A vehicle's front axle beam rocks on a 25 mm pin held at both ends. You design the support for one end; we need 400 a year.

The pin's axis lies 67 mm above an 8 mm steel plate, 160 mm wide, that can be drilled and tapped. The pin runs in a bought flanged bush, 25 x 28 x 16.5 mm, whose 35 mm flange faces the beam. Call the plane behind that flange zero. An 8 mm dowel stands 8 mm out of the plate, under the pin's axis and 9.5 mm behind zero. A chassis tube begins 27 mm behind zero.

When both front wheels hit a sill, the beam pushes on the flange along the pin with 5.6 kN. When only one does, the pin pushes the support sideways with 10.7 kN. The pin must slide freely in the bush. Dry hall.

Two pushes try to tip this support: 5.6 kN along the pin and 10.7 kN across it, both 67 mm up. I cut it from 20 mm S235 plate and mill it to 19 mm, which holds the 15 mm body of the bush and stays 8 mm off the tube.

Along the pin the base is short. I use four M8 screws and set them 8 mm behind the thrust face, so their lever to the rear edge is 11 mm. Each then sees 5.6 × 67/(4 × 11) = 8.5 kN. Two screws would see twice that. The foot is 128 mm wide against the sideways push and 27 mm high, to carry twist out to the outer screws.

Thrust face and 28 mm bore are machined in one set-up, so the flange lies square. The dowel hole, 10 mm deep, is measured from that face.

The model, in build123d:

```python
"""Beam seat. The pin's axis is z and up is +y, so the foot stands on the plate at y = -67. The bush's flange lies against z = 0, and the tube is toward +z. DOWN, FORE and AFT only name -z, -y and +y here."""

from build123d import *

SIDES = (-1, 1)
DOWN = (0, 0, -1)
FORE = (0, -1, 0)
AFT = (0, 1, 0)
CLEAR = {3: 3.4, 4: 4.5, 5: 5.5, 6: 6.6, 8: 9, 10: 11}


def facing(point, way, x_dir=None):
    return Plane(origin=point, x_dir=x_dir, z_dir=way).location


GROUND_GAP = 25
SEAT_PLATE_T = 8
BASE_TOP = GROUND_GAP + SEAT_PLATE_T
WHEEL_D = 200
AXLE_Z = WHEEL_D / 2
PIVOT_BUSH_D = 28
SEAT_T = 19
SEAT_W = 56
SEAT_SCREW_X = 37
SEAT_LEAD_IN = 1
BEAM_SEAT_FOOT, BEAM_SEAT_FOOT_T, BEAM_SEAT_SCREW_XS, BEAM_SEAT_SCREW_Z = 128, 27, (SEAT_SCREW_X, 55), 8  # a sill pushes the cross beam along its pin, so its seats have four screws, nearer the thrust face
BEAM_SEAT_HOLES = [(side * x, BEAM_SEAT_SCREW_Z) for side in SIDES for x in BEAM_SEAT_SCREW_XS]
SEAT_DOWEL_D = 8
SEAT_DOWEL_DEPTH = 10
DOWEL_PLAY = 0.05
SEAT_H = AXLE_Z - BASE_TOP
foot = BEAM_SEAT_FOOT
foot_t = BEAM_SEAT_FOOT_T
screws = BEAM_SEAT_HOLES

with BuildPart() as seat:
    with BuildSketch() as outline:
        with Locations((0, -SEAT_H)):
            Rectangle(foot, foot_t, align=(Align.CENTER, Align.MIN))
            Rectangle(SEAT_W, SEAT_H + SEAT_W / 2, align=(Align.CENTER, Align.MIN))
        fillet(outline.vertices().group_by(Axis.Y)[-1], 12)
    extrude(amount=SEAT_T)
    with Locations(facing((0, 0, 0), DOWN)):
        CounterSinkHole(PIVOT_BUSH_D / 2, PIVOT_BUSH_D / 2 + SEAT_LEAD_IN, counter_sink_angle=90)
    with Locations(*[facing((x, -SEAT_H, z), AFT) for x, z in screws]):
        Cylinder(CLEAR[8] / 2, 2 * foot_t, mode=Mode.SUBTRACT)
    with Locations(facing((0, -SEAT_H, SEAT_T / 2), FORE)):
        CounterSinkHole((SEAT_DOWEL_D + DOWEL_PLAY) / 2, SEAT_DOWEL_D / 2 + 0.5, SEAT_DOWEL_DEPTH, 90)

result = seat.part
```
